The user of a drill-driven mortar gun steadies it with this upright grip, held in a gloved, wet hand below the barrel.

- It screws by hand into a steel nut, 17 mm across flats and 11 mm high, with an M10 × 1.5 thread right through. The barrel closes the thread's upper end. The nut's lower face is the datum.
- The grip carries a standard M10 × 20 hexagon bolt, with a head 16 mm across flats and 6.4 mm high. The bolt must not turn or pull out of it.
- At least 80 mm of clear length for the hand, which must not slip up against the nut or off the end.
- Load: 200 N sideways, 53.5 mm below the datum.
- Wet cement, hosing, drops on site.
- It should add little mass.
- 4,000 a year.

Glass-filled nylon, PA6-GF30, is stiff and tough enough to hold a steel bolt, and moulding it round the head locks the bolt: the hexagon can't turn, and plastic lies above and below it. The bolt projects 10 mm, so it stops 1 mm short of the barrel while the 19 mm neck seats on the nut.

At the seat the bending moment is 200 × 53.5 = 10.7 N·m. Even if the neck's plastic took it all, the stress would be about 17 MPa.

A 52 mm guard stops the hand above and a 33 mm lip stops it below, with 91 mm clear between them. The body swells from 25 to about 30 mm to fill the palm. A solid body would be heavy and would sink as it cools, so it is hollow from the lower end, with 2.5 mm of wall at the mouth and 2.5 mm under the bolt's head. The hollow tapers, so that its core draws out.

The part in OpenSCAD (millimetres):

```openscad
// Grip.

$fn = 96;

STUD_D = 10;
BOLT_L = 20;
BOLT_OUT = STUD_D;
HEAD_AF = 16;
HEAD_H = 6.4;
STUD_CHAMFER = 0.6;

NECK_D = 19;
NECK_L = 8;
GUARD_D = 52;
GUARD_T = 3;
GUARD_RIM = 1.6;
GRIP_BLEND = 1.2;

GRIP_L = 107;
GRIP_D = 30;
THROAT_D = 25;
BELLY_R = 330;
GRIP_FLARE = 0.4;
LIP_D = 33;
LIP_L = 5;

// the fine line round the grip's middle
STEP_AT = 51;
STEP = 0.2;

// hollow, open at the end
GRIP_WALL = 2.5;
ROOF_D = 22;
CORE_DRAFT = 1.1;

ARC_STEPS = 16;
eps = 0.01;

function unit(v) = v / norm(v);

// Points of an arc from a to b that bulges by sag to the right of the way.
function arc(a, b, sag) =
    let (
        d = b - a,
        h = norm(d) / 2,
        r = (h * h + sag * sag) / (2 * sag),
        out = unit([d.y, -d.x]),
        centre = (a + b) / 2 - out * (r - sag),
        middle = atan2(out.y, out.x),
        half = 2 * atan(sag / h)
    )
    [for (i = [0 : ARC_STEPS])
        let (t = middle + half * (2 * i / ARC_STEPS - 1))
        centre + r * [cos(t), sin(t)]];

// Points that round the corner p between its neighbours a and b.
function fillet(a, p, b, r) =
    let (
        u = unit(a - p),
        v = unit(b - p),
        half = acos(u * v) / 2,
        inward = unit(u + v),
        centre = p + inward * r / sin(half),
        middle = atan2(-inward.y, -inward.x),
        swing = sign(cross(u, v)) * (90 - half)
    )
    [for (i = [0 : ARC_STEPS])
        let (t = middle + swing * (1 - 2 * i / ARC_STEPS))
        centre + r * [cos(t), sin(t)]];

module grip_body() {
    r = GRIP_D / 2;
    foot = GRIP_D / 2 + GRIP_FLARE;
    throat = THROAT_D / 2;
    guard = NECK_L + GUARD_T;
    rim = (GUARD_D - GUARD_RIM) / 2;
    middle = -NECK_L - GUARD_T / 2;

    belly_from = [r, -STEP_AT];
    belly_to = [throat, -guard];
    belly_sag = BELLY_R - sqrt(pow(BELLY_R, 2) - pow(norm(belly_to - belly_from) / 2, 2));
    belly = arc(belly_from, belly_to, belly_sag);
    rim_low = [rim, middle - GUARD_RIM / 2];
    rim_high = [rim, middle + GUARD_RIM / 2];

    rotate_extrude()
        polygon(concat(
            arc([foot, -GRIP_L], [foot, LIP_L - GRIP_L], LIP_D / 2 - foot),
            [[r + STEP, -STEP_AT - STEP]],
            [for (i = [0 : ARC_STEPS - 1]) belly[i]],
            fillet(belly[ARC_STEPS - 1], belly_to, rim_low, GRIP_BLEND),
            arc(rim_low, rim_high, GUARD_D / 2 - rim),
            fillet(rim_high, [NECK_D / 2, -NECK_L], [NECK_D / 2, 0], GRIP_BLEND),
            [[NECK_D / 2, 0], [0, 0], [0, -GRIP_L]]
        ));
}

module grip_hollow() {
    roof = BOLT_OUT - BOLT_L - HEAD_H - GRIP_WALL;
    mouth = GRIP_D / 2 + GRIP_FLARE - GRIP_WALL;
    waist = mouth - (GRIP_L - STEP_AT) * tan(CORE_DRAFT);

    rotate_extrude()
        polygon(concat(
            [
                [0, roof],
                [0, -GRIP_L - eps],
                [mouth, -GRIP_L - eps],
                [mouth, -GRIP_L],
                [waist, -STEP_AT]
            ],
            fillet([waist, -STEP_AT], [ROOF_D / 2, roof], [0, roof], GRIP_BLEND)
        ));
}

// A nut or bolt head with its corners chamfered at 30 degrees.
module hexagon(flats, height) {
    corner = flats / sqrt(3);
    drop = (corner - flats / 2) * tan(30);

    intersection() {
        rotate_extrude()
            polygon([
                [0, 0],
                [flats / 2, 0],
                [corner + 0.1, drop],
                [corner + 0.1, height - drop],
                [flats / 2, height],
                [0, height]
            ]);
        cylinder(h = height, r = corner, $fn = 6);
    }
}

module bolt() {
    hexagon(HEAD_AF, HEAD_H);
    rotate_extrude()
        polygon([
            [0, -BOLT_L],
            [STUD_D / 2 - STUD_CHAMFER, -BOLT_L],
            [STUD_D / 2, -BOLT_L + STUD_CHAMFER],
            [STUD_D / 2, eps],
            [0, eps]
        ]);
}

module bolt_in_grip() {
    translate([0, 0, BOLT_OUT - BOLT_L])
        rotate([180, 0, 0])
            bolt();
}

difference() {
    grip_body();
    grip_hollow();
    bolt_in_grip();
}
```
